Each arm of our six-rotor drone folds down about a 6 mm pin. You design the block that holds the pin between the body's two decks; we need 1,200 a year.

Datum: x outward from the pin, z from the arm's axis, mm. The pin lies across at z = −8. Deck faces are at z = ±20 and end at x = −17, on ears 35 wide. Both have M3 holes at x = −40 and −22, y = ±13.5; the lower also locates 3 mm dowels at x = −31, y = ±13.5.

The arm's tongue with its springs is 24 wide. With the arm folded 90° down, the tongue reaches back to x = −9.5 and must stop there. Its collar bears on the block at x = 9, from z = 2 to 11.5. A latch 23.6 wide turns on a 4 mm pin at (−4.5, 14.5); its tail reaches x = −15.5, underside at 16.5, over a 4 mm spring at x = −12.6 seated at 10.5. To free the arm, the tail is pressed down 15°.

Leads pass in a 14 mm bush at z = 2.5. Thrust gives 19.4 N m; the springs push 980 N outward each side. Two blocks also carry a leg, which pulls up to 470 N on a lower screw. Keep rain out of the body.

Thrust presses the arm's collar on the block about 15 mm above the pin: 19.4 N m becomes 1.3 kN. I mill the block from 6061-T6, 34 mm wide, tumbled and anodised.

In front, two 5 mm cheeks leave the 24 mm gap and end at x = 9 as the arm's stop. The springs bend each cheek over 9.5 mm from the web. If only the 30.5 mm of height backed by the web carries this, that is 980 × 9.5 / (30.5 × 5²/6) = 73 MPa.

An 11.5 mm web joins the cheeks and holds the bush for the leads. Its top is cut to z = 13.5 under the latch's tail, but the rear 4 mm rise to the upper deck and close the way to rain.

Behind the web, two 7 mm walls leave 20 mm for cables. They take blind M3 threads, 8 mm deep, for decks and leg, and the dowels. Recesses 3 mm deep in the outer sides save weight and end 2 mm short of the screw holes.

The part in FreeCAD (millimetres):

```python
"""Root block."""

import FreeCAD as App
import Part
from FreeCAD import Vector

M3_CORE = 2.5
DOWEL_PRESS = 0.02
LEAD_IN = 0.5
DECK_GAP = 40
EAR_END = 188
R_FOLD = 205
FOLD_Z = -8
FOLD_PIN = 6
BLOCK_WIDTH, BLOCK_BACK, CHEEK_R, CHEEK_TOP = 34, -45, 9, 17.5
FORK_GAP, WEB_BACK, WEB_FRONT, WEB_TOP, EAR_EDGE, WIRE_ROOM = 24, -21, -9.5, 13.5, EAR_END - R_FOLD, 20
BLOCK_SCREWS = [(x, y) for x in (-40, -22) for y in (-13.5, 13.5)]
BLOCK_DOWELS = [(-31, -13.5), (-31, 13.5)]
BLOCK_DOWEL = 3
BLOCK_DOWEL_DEPTH = 7
BLOCK_RECESS = (-25, 24, 16, 3)  # middle, length, height, depth
WIRE_BORE = 14
WIRE_Z = 2.5
PIN_D = 4
LATCH_PIVOT = (-4.5, 14.5)
TAIL_CORNER = 3.2
SPRING_X = -12.6
SPRING_SEATS = (10.5, 18.5)
SPRING_HOLE = 4.4
UP, DOWN = Vector(0, 0, 1), Vector(0, 0, -1)
AHEAD = Vector(1, 0, 0)
LEFT = Vector(0, 1, 0)


def near(edges, *points):
    """Of the edges, those nearest to the points."""
    return [min(edges, key=lambda e: (e.CenterOfMass - Vector(*p)).Length) for p in points]


def rounded(box, radius, way):
    """The box with its edges along that way rounded."""
    return box.makeFillet(radius, [e for e in box.Edges
                                   if abs(e.tangentAt(e.FirstParameter).dot(way)) > 0.99])


def hole(point, way, radius, depth):
    """A hole into a face that looks that way."""
    return Part.makeCylinder(radius, depth, point, way * -1)


TAP_DEPTH, CORE_DEPTH = 8, 10  # blind M3 holes


def blind_m3(point, way):
    """A blind M3 hole."""
    return [hole(point, way, 1.5, TAP_DEPTH), hole(point, way, M3_CORE / 2, CORE_DEPTH)]


def pin_hole(point, diameter):
    """A through hole with a lead-in."""
    return [hole(point, LEFT, diameter / 2, BLOCK_WIDTH + 1),
            Part.makeCone(diameter / 2 + LEAD_IN, diameter / 2, LEAD_IN, point, LEFT * -1)]


half, nose = DECK_GAP / 2, FOLD_Z - CHEEK_R
middle, length, height, depth = BLOCK_RECESS

side = [(BLOCK_BACK, -half), (EAR_EDGE + 1, -half), (-11, nose), (CHEEK_R, nose), (CHEEK_R, CHEEK_TOP - 3),
        (CHEEK_R - 3, CHEEK_TOP), (WEB_FRONT, half), (BLOCK_BACK, half)]
points = [Vector(x, -BLOCK_WIDTH / 2, z) for x, z in side]
block = Part.Face(Part.makePolygon(points + points[:1])).extrude(LEFT * BLOCK_WIDTH)
block = block.makeFillet(CHEEK_R, near(block.Edges, (CHEEK_R, 0, nose)))
block = block.makeFillet(6.5, near(block.Edges, (-11, 0, nose)))

cuts = [
    Part.makeBox(30, FORK_GAP, DECK_GAP, Vector(WEB_FRONT, -FORK_GAP / 2, -half)),
    rounded(Part.makeBox(50, WIRE_ROOM, DECK_GAP, Vector(WEB_BACK - 50, -WIRE_ROOM / 2, -half)), 6.5, UP),
]

mouth = [Vector(CHEEK_R, -FORK_GAP / 2 - LEAD_IN, -half), Vector(CHEEK_R, FORK_GAP / 2 + LEAD_IN, -half),
         Vector(CHEEK_R - LEAD_IN, FORK_GAP / 2, -half), Vector(CHEEK_R - LEAD_IN, -FORK_GAP / 2, -half)]
cuts.append(Part.Face(Part.makePolygon(mouth + mouth[:1])).extrude(UP * DECK_GAP))

# behind the pocket for the latch's tail, the web rises to the upper deck and keeps the rain out
cuts.append(rounded(Part.makeBox(50, FORK_GAP, half - WEB_TOP, Vector(EAR_EDGE, -FORK_GAP / 2, WEB_TOP)),
                    TAIL_CORNER, UP))

for y in (-BLOCK_WIDTH / 2, BLOCK_WIDTH / 2 - depth):
    cuts.append(rounded(Part.makeBox(length, depth, height, Vector(middle - length / 2, y, -height / 2)), 3.5, LEFT))

cuts.append(Part.makeCylinder(WIRE_BORE / 2, 100, Vector(-50, 0, WIRE_Z), AHEAD))
cuts += pin_hole(Vector(0, BLOCK_WIDTH / 2, FOLD_Z), FOLD_PIN)
cuts += pin_hole(Vector(LATCH_PIVOT[0], BLOCK_WIDTH / 2, LATCH_PIVOT[1]), PIN_D - DOWEL_PRESS)
for x, y in BLOCK_DOWELS:
    cuts.append(hole(Vector(x, y, -half), DOWN, (BLOCK_DOWEL - DOWEL_PRESS) / 2, BLOCK_DOWEL_DEPTH))
    cuts.append(hole(Vector(x, y, -half), DOWN, BLOCK_DOWEL / 2 - 0.1, BLOCK_DOWEL_DEPTH + 1))
cuts.append(Part.makeCylinder(SPRING_HOLE / 2, 10, Vector(SPRING_X, 0, SPRING_SEATS[0])))
for x, y in BLOCK_SCREWS:
    for way in (1, -1):
        cuts += blind_m3(Vector(x, y, way * half), UP * way)

for tool in cuts:
    block = block.cut(tool)

result = block.removeSplitter()
Part.show(result)
```
